A track's idler is carried by a slider that a compression spring pushes outward. Design the piece between that spring and the M6 jack screw that loads it. The spring is 17 mm outside and 10.6 mm inside, and is 30 mm long when set; it presses with up to 600 N. Its far end bears on the slider's flat face, which has a 6 mm hole, 15 mm deep, on the same axis.

The slider may recoil by 2 mm and must then meet a solid stop, or the belt jumps a tooth. It must also not turn about its own screw, an M8 that crosses the spring's axis 28 mm behind that flat face. A wall runs 9.3 mm from the axis. It's damp in there, and we build 200 a year.

One turned pin can do all four jobs: seat the spring, guide it, stop the slider and steer it. It is of stainless 304, for the damp.

A flange 17 mm across and 4 mm thick takes the spring's end, and clears the wall by 0.8 mm. A 3 mm deep socket in its back centres the jack screw's tip. In front, a 10 mm stem runs inside the coils with 0.3 mm of play all round, which keeps the spring centred and off the wall.

The stem ends 28 mm from the flange, 2 mm short of the set spring's length. That shoulder is the solid stop. Beyond it a 5.8 mm pilot goes on for 14 mm: 12 mm of it sits in the slider's hole as set, and all 14 at the end of the recoil, with 1 mm left at the bottom. The pilot keeps the slider from turning as the track runs.

It is too weak to hold the slider while the M8 screw is tightened. The usual 16 N m is 271 N at the jack screw's tip, 59 mm from that screw. Over the 31 mm from the tip to the slider's face this bends the pilot with 8.4 N m, or about 440 MPa, and 304 yields at about 210. A thicker pilot would only pass the load on to the M6 jack screw, which would bend too. So whenever the M8 screw is tightened or loosened, prop the slider with a 27 mm block on the floor, under the end that the screw drives down.

CAD program (CadQuery, mm):

```python
"""Spring seat. Jacked up until its shoulder meets the slider, and eased back by the recoil. That shoulder keeps the belt from jumping a tooth"""

import cadquery as cq

SPRING_D = 17
SPRING_L = 30
RECOIL = 2
SEAT_T, SEAT_GUIDE, SEAT_PILOT, SEAT_PILOT_L, JACK_SEAT = 4, 10, 6, 14, 3
CLEAR = {3: 3.4, 4: 4.5, 5: 5.5, 6: 6.6, 8: 8.4}

stop, pilot = SPRING_L - RECOIL, SEAT_PILOT - 0.2

result = (
    cq.Workplane("XY", origin=(0, 0, -SEAT_T))
    .circle(SPRING_D / 2)
    .extrude(SEAT_T)
    .faces("<Z")
    .edges()
    .chamfer(0.5)
    .faces(">Z")
    .workplane()
    .circle(SEAT_GUIDE / 2)
    .extrude(stop)
    .faces(">Z")
    .edges()
    .chamfer(0.3)
    .faces(">Z")
    .workplane()
    .circle(pilot / 2)
    .extrude(SEAT_PILOT_L)
    .faces(">Z")
    .edges()
    .chamfer(0.8)
    .faces("<Z")
    .workplane()
    .hole(CLEAR[6], JACK_SEAT)
)
```
